This is the blade with which a robot lifts wafers by their backs. It carries 300 and 200 mm wafers of up to 0.5 kg, from slots 10 mm apart. Take the wafer's centre as datum, x toward the tip.

- The hand clamps it behind x -172, in a seat 68 mm wide, with M3 screws at x -206 and -182, y ±22.
- Vacuum at -80 kPa enters from above at x -198, y 0, under an O-ring of 7 mm outside diameter.
- A 0.5 mm sole of the same outline will be bonded underneath. Together they may be 3.4 mm thick.
- At the aligner it passes round three pins on a 64 mm circle. The aligner centres wafers that arrive up to 6 mm off.

Design for 5 N on one corner of its support and a grip of at least 15 N. It may not shed particles or scratch. One per robot, 60 a year.

Thin and stiff points to alumina, five times as stiff as aluminium. The blade is machined green and fired; underside, root and pads are lapped.

It is 2.5 mm thick, 3 mm with the sole. A slot 80 mm wide clears the pins and leaves two prongs of 20 mm. With the sole these are 1.9 mm thick, so 5 N on one front pad, 57 mm from the slot's end, gives 285 / 12 = 24 MPa. Alumina bears about 300.

Three 12 mm pads carry the wafer, one at x -70 and two at x 5, y ±47. All lie within a 200 mm wafer. Their 10 mm cups hold 3 x 78.5 x 0.08 = 19 N. Grooves 0.6 mm deep in the underside feed them, and the sole closes these.

The top is stepped down inside circles of 313 and 201 mm, so only the pads touch a wafer, even one that lies 6 mm off. At the root, outside the larger circle, the top stands 0.6 mm above the pads. With a circle of 301 mm, a 300 mm wafer could lie at most 0.5 mm too far back. That misses the 6 mm that the aligner allows for: such a wafer would ride up on the step, off the rear pad, and lose its grip. So the larger circle is 2 x (150 + 6 + 0.5) = 313 mm; it ends 15.5 mm short of the hand.

The model, in CadQuery:

```python
"""Fork. Stepped for 300 and 200 wafers. Grooves in its underside lead the vacuum to three pads. The sole's underside is z = 0."""

import cadquery as cq

HAND_L = 178
HAND_REACH = 350
FORK_ROOT = 135
FORK_ROOT_W = 67
FORK_FEED = 152
FORK_SCREWS = [(u, v) for u in (144, 168) for v in (-22, 22)]
FORK_W, FORK_SLOT, FORK_TIP, FORK_PADS = 120, 80, 30, [(-70, 0), (5, -47), (5, 47)]
FORK_T, SOLE_T, PAD_TOP = 3, 0.5, 2.4
PAD_D, PAD_CUP = 12, 10  # three cups hold a wafer with 19 N
CLEARANCE = {2: 2.4, 3: 3.4, 4: 4.5, 5: 5.5, 6: 6.6, 8: 9}
CENTRE = [(0, 0)]


def about(width, middle=0):
    return middle - width / 2, middle + width / 2


def pad(x, y, z, r):
    """A block between the given limits, its upright edges rounded."""
    return (
        cq.Workplane("XY")
        .box(x[1] - x[0], y[1] - y[0], z[1] - z[0], centered=False)
        .edges("|Z")
        .fillet(r)
        .translate((x[0], y[0], z[0]))
    )


def boss(d, z, at=CENTRE):
    return cq.Workplane("XY", origin=(0, 0, z[0])).pushPoints(at).circle(d / 2).extrude(z[1] - z[0])


def fork_blank(z):
    """About the wafer's centre, tips toward +x."""
    root, neck, shoulder, crotch = FORK_ROOT - HAND_REACH, HAND_L - HAND_REACH + 1, -150, -52
    outer, inner = FORK_W / 2, FORK_SLOT / 2
    side = [(root, FORK_ROOT_W / 2, 2), (neck, FORK_ROOT_W / 2, 1), (neck, 48), (shoulder, outer, 10), (FORK_TIP, outer, 4), (FORK_TIP, 50, 4), (12, inner, 6), (crotch, inner, 4)]
    outline = [(p[0], -p[1]) for p in side] + [p[:2] for p in side[::-1]]
    blank = cq.Workplane("XY", origin=(0, 0, z[0])).polyline(outline).close().extrude(z[1] - z[0])
    for x, y, radius in (p for p in side if len(p) == 3):
        blank = (
            blank.edges("|Z")
            .filter(lambda e: abs(e.Center().x - x) < 0.01 and abs(abs(e.Center().y) - y) < 0.01)
            .fillet(radius)
        )
    return blank.cut(boss(CLEARANCE[3], z, [(u - HAND_REACH, v) for u, v in FORK_SCREWS]))


feed, groove = FORK_FEED - HAND_REACH, (SOLE_T, SOLE_T + 0.6)
(fork_x, _), _, (tip_x, tip_y) = FORK_PADS
fork = (
    fork_blank((SOLE_T, FORK_T))
    .cut(boss(313, (2.2, FORK_T)))  # a 300 wafer may lie 6 off centre
    .cut(boss(201, (1.9, FORK_T)))
    .union(boss(PAD_D, (1.9, PAD_TOP), FORK_PADS))
    .cut(boss(PAD_CUP, (PAD_TOP - 0.3, PAD_TOP), FORK_PADS))
    .cut(boss(2, (SOLE_T, FORK_T), FORK_PADS + [(feed, 0)]))
    .cut(pad((feed - 2, fork_x + 2), about(4), groove, 1.5))
    .cut(pad(about(4, fork_x), about(2 * tip_y + 4), groove, 1.5))
    .cut(pad((fork_x - 2, tip_x + 2), about(4, -tip_y), groove, 1.5))
    .cut(pad((fork_x - 2, tip_x + 2), about(4, tip_y), groove, 1.5))
)

result = fork
```
